Rough-sawn boards with 0.5 mm saw marks leak under a plain rubber lip, so a vacuum cup working at -0.6 bar needs a soft ring between lip and board. With heights taken from the contact plane, the ring's seat in the lip is flat at 4 mm from 61 to 68 mm diameter, slopes at 45° to 72 mm diameter at 2 mm, and then drops straight; the rubber rim outside it lies at 0.3 mm. The relaxed lip is a cone of 30°, its outer edge lowest, and vacuum rolls it flat onto the board. The hall is dry and dusty, and 10,000 rings a year are wanted.

Closed-cell polyurethane foam fills saw marks without letting air through its own thickness. I choose a grade that takes 60 kPa at 25% squeeze, because that is the pressure of the vacuum.

The seat's 4 mm height matches a 4 mm sheet. The ring is die-cut whole, 61 mm inside and 72 mm outside, because a butt joint could leak. It is then skived twice: a 30° face to follow the lip, and a 2 mm chamfer at the heel that centres it in the seat. Cut to this shape it lies in the seat unstrained, where a flat ring bent to the cone would pull at its glue.

Square to the face the foam is at most 2.7 mm thick, so it gives about 0.7 mm there. A flat land 0.5 mm wide at the outer edge touches the board first, 0.3 mm ahead of the rim.

CAD program (CadQuery, mm):

```python
"""Sealing ring."""

import math
import cadquery as cq

FOAM_T = 4  # the sheet
FOAM_INNER_D = 61  # the seal's inner edge
FOAM_OUTER_D = 72
FOAM_LAND = 0.5  # it meets the work first
FACE_ANGLE = 30  # the lip's slope
HEEL = 2  # a chamfer that centres the ring in its seat


def tan(angle):
    return math.tan(math.radians(angle))


FOAM_TOE = (FOAM_OUTER_D / 2 - FOAM_LAND, 0)
FOAM_MOUTH = (FOAM_INNER_D / 2, (FOAM_TOE[0] - FOAM_INNER_D / 2) * tan(FACE_ANGLE))
FOAM_SEAT = [(FOAM_INNER_D / 2, FOAM_T), (FOAM_OUTER_D / 2 - HEEL, FOAM_T), (FOAM_OUTER_D / 2, FOAM_T - HEEL)]

ring = (
    cq.Workplane("XZ")
    .polyline([*FOAM_SEAT, (FOAM_OUTER_D / 2, 0), FOAM_TOE, FOAM_MOUTH])
    .close()
    .revolve(360, (0, 0, 0), (0, 1, 0))
)

result = ring
```
